This is the lowest piece of a magnetic electron lens, and it carries the magnetic flux from the yoke down to the lens gap, above the sample. All heights are from the point on the beam axis where the sample is viewed. The tip should stand 4 to 5 mm above that point. A flat sample may tilt 60° and must not touch. The lens yoke ends 87 mm up, where it is 92.5 mm across outside, and it offers an 84 mm bore, 10 mm deep. Inside, an iron core ends 26 mm up, 11 mm across, and widens to 52 mm at 78 mm. A 5 mm tube at 1 kV comes down to 9.5 mm. The piece works in high vacuum. Sixty are made a year.

A sample tilted 60° lies 30° from the beam axis, so the cone gets a half angle of 28°. It runs straight from a 4.8 mm flat, 4.5 mm above the sample point, to the yoke's outside edge.

The material is low-carbon steel C10C, which carries magnetic flux well but is gummy to turn, so the tools must be sharp. It is annealed after turning to restore its magnetic softness, then nickel plated against rust.

- The beam's hole is 3 mm. It ends 12.5 mm below the magnetic gap, where the iron round it keeps out nearly all the lens field.
- Above it a 7 mm bore leaves 1 mm round the live tube. It opens at the magnetic gap, so it is honed after annealing, because its roundness shapes the lens field.
- The inner face lies 21 mm up, which leaves a 5 mm magnetic gap to the core.
- The hollow opens more slowly than the outside, so the wall, measured radially, thickens from 3.7 to 8.3 mm toward the yoke.
- The spigot is 84.06 mm, a press fit that centres the tip without screws.

The part in FreeCAD (millimetres):

```python
"""Pole tip."""

from math import radians, tan

import FreeCAD as App
import Part
from FreeCAD import Vector

WORKING_DISTANCE = 4.5
POLE_ANGLE = 28
POLE_TOP = 87
POLE_SPIGOT = (84, 10)
POLE_BORE = 76
SUCTION_Z = (9.5, 240)
CORE_BORE = 7


def turned(points):
    """A profile (radius, height), revolved about z."""
    corners = [Vector(r, 0, z) for r, z in points]
    profile = Part.Face(Part.makePolygon(corners + corners[:1]))
    return profile.revolve(Vector(0, 0, 0), Vector(0, 0, 1), 360)


def pole_r(z):
    """The radius of the objective's cone."""
    return 2.4 + (z - WORKING_DISTANCE) * tan(radians(POLE_ANGLE))


r, top = POLE_SPIGOT[0] / 2 + 0.03, POLE_TOP + POLE_SPIGOT[1] - 0.5
tip = turned([(1.5, WORKING_DISTANCE), (pole_r(WORKING_DISTANCE), WORKING_DISTANCE), (pole_r(POLE_TOP), POLE_TOP), (r, POLE_TOP), (r, top - 1), (r - 0.5, top), (POLE_BORE / 2, top),
              (POLE_BORE / 2, POLE_TOP), (8, 22), (8, 21), (CORE_BORE / 2, 21), (CORE_BORE / 2, SUCTION_Z[0] - 1), (1.5, SUCTION_Z[0] - 1)])

result = tip
Part.show(result)
```
